Please design the block between a linear guide and the reciprocating tower that stands on it.

The datum is the centre of the guide blocks' top face. Two blocks, each 34.7 mm long and 27 wide, sit 18 mm to either side along the rail. Each has four M3 threads, 3.5 deep, at 15 x 20 mm. On top come a plate and an angle, each 6.35 thick. They have 5.5 mm holes at 18 to each side on the centre line and holes for 4 mm spring pins at 31.

A fixed stop strap behind the rail reaches 11 mm above the datum, and the plate passes over it. Two buffers on the strap, 25 behind the centre line and 6.35 up, must catch the tower at the ends of its travel. The tower weighs 2.6 kg, strokes at 2 Hz and puts up to 2.5 N m across the rail. One a year.

The plate has to clear the 11 mm strap, so I use 12.7 mm aluminium and get 1.7 mm of air. At 72 x 28.6 mm the block covers both guide blocks. Top and bottom are milled parallel, because an error there would strain the guide and lean the tower.

Eight M3 screws hold it down. The 2.5 N m across a 20 mm pattern is 125 N, about 31 N for each of the four screws on one side. Their counterbores are 5.7 deep, so the heads sit below the top face and a 10 mm screw goes 3 mm into the guide blocks.

Two M5 threads run right through for the tower's screws, and two 4 mm pin holes 62 apart keep it square. A 6 mm hole, 12 deep in the rear face at half height, takes a pressed-in pin that strikes the buffers.

The part in build123d (millimetres):

```python
"""Riser."""

from collections import namedtuple
from build123d import *

Y = Vector(0, 1, 0)
Z = Vector(0, 0, 1)
PITCH = {3: 0.5, 4: 0.7, 5: 0.8, 6: 1.0}
CLEAR = {3: 3.4, 4: 4.5, 5: 5.5, 6: 6.6}
RUNNER_PATTERN = (15, 20)
STROKE_RUNNERS = (-53, -17)
DOG_D = 6
DOG_IN = 12
RISER = (72, 28.575, 12.7)
RISER_X = sum(STROKE_RUNNERS) / 2
TOWER_PIN, TOWER_PIN_PITCH = (4, 20), 62  # two spring pins square carriage plate and lift angle on the riser
Bore = namedtuple("Bore", "at along d depth thread blind sink seat reamed", defaults=(0, False, 0, None, False))


def clear(size, at, along, depth, **more):
    """A clearance hole; seat: (diameter, depth) of its counterbore, sink: the diameter of its countersink."""
    return Bore(Vector(at), along, CLEAR[size], depth, **more)


def tapped(size, at, along, length, blind=False):
    return Bore(Vector(at), along, size, length + 3 * PITCH[size] * blind, length, blind)


def blind(d, at, along, depth):
    return Bore(Vector(at), along, d, depth, blind=True)


def spaced(count, pitch):
    return [(k - (count - 1) / 2) * pitch for k in range(count)]


def grid(along, across):
    return [(a, b) for a in spaced(2, along) for b in spaced(2, across)]


RISER_SCREWS = [clear(3, (at - RISER_X + x, y, RISER[2]), -Z, RISER[2], seat=(6, 5.7)) for at in STROKE_RUNNERS for x, y in grid(*RUNNER_PATTERN)]
RISER_PIN_HOLES = [Bore(Vector(x, 0, RISER[2]), -Z, TOWER_PIN[0], RISER[2]) for x in spaced(2, TOWER_PIN_PITCH)]
RISER_HOLES = RISER_SCREWS + RISER_PIN_HOLES + [tapped(5, (at - RISER_X, 0, RISER[2]), -Z, RISER[2]) for at in STROKE_RUNNERS]
DOG_HOLE = blind(DOG_D, (0, RISER[1] / 2, RISER[2] / 2), -Y, DOG_IN)
STANDING = (Align.CENTER, Align.CENTER, Align.MIN)


def aim(at, way):
    """The place at a point whose z axis points that way."""
    return Plane(origin=at, z_dir=way).location


def round_bar(at, way, d, length, mode=Mode.ADD):
    with Locations(aim(at, way)):
        Cylinder(d / 2, length, align=STANDING, mode=mode)


def drill(holes):
    """Cuts holes, with their threads, drill points, counterbores and countersinks, in the piece that is being built."""
    for h in holes:
        round_bar(h.at, h.along, h.d, h.thread or h.depth, Mode.SUBTRACT)
        if h.blind:
            core = h.d - PITCH[h.d] * bool(h.thread)
            round_bar(h.at, h.along, core, h.depth, Mode.SUBTRACT)
            with Locations(aim(h.at + h.along * h.depth, h.along)):
                Cone(core / 2, 0, 0.3 * core, align=STANDING, mode=Mode.SUBTRACT)
        if h.seat:
            round_bar(h.at, h.along, *h.seat, Mode.SUBTRACT)
        if h.sink:
            with Locations(aim(h.at, h.along)):
                Cone(h.sink / 2, h.d / 2, (h.sink - h.d) / 2, align=STANDING, mode=Mode.SUBTRACT)


with BuildPart() as riser:
    Box(*RISER, align=STANDING)
    drill([*RISER_HOLES, DOG_HOLE])

result = riser.part
```
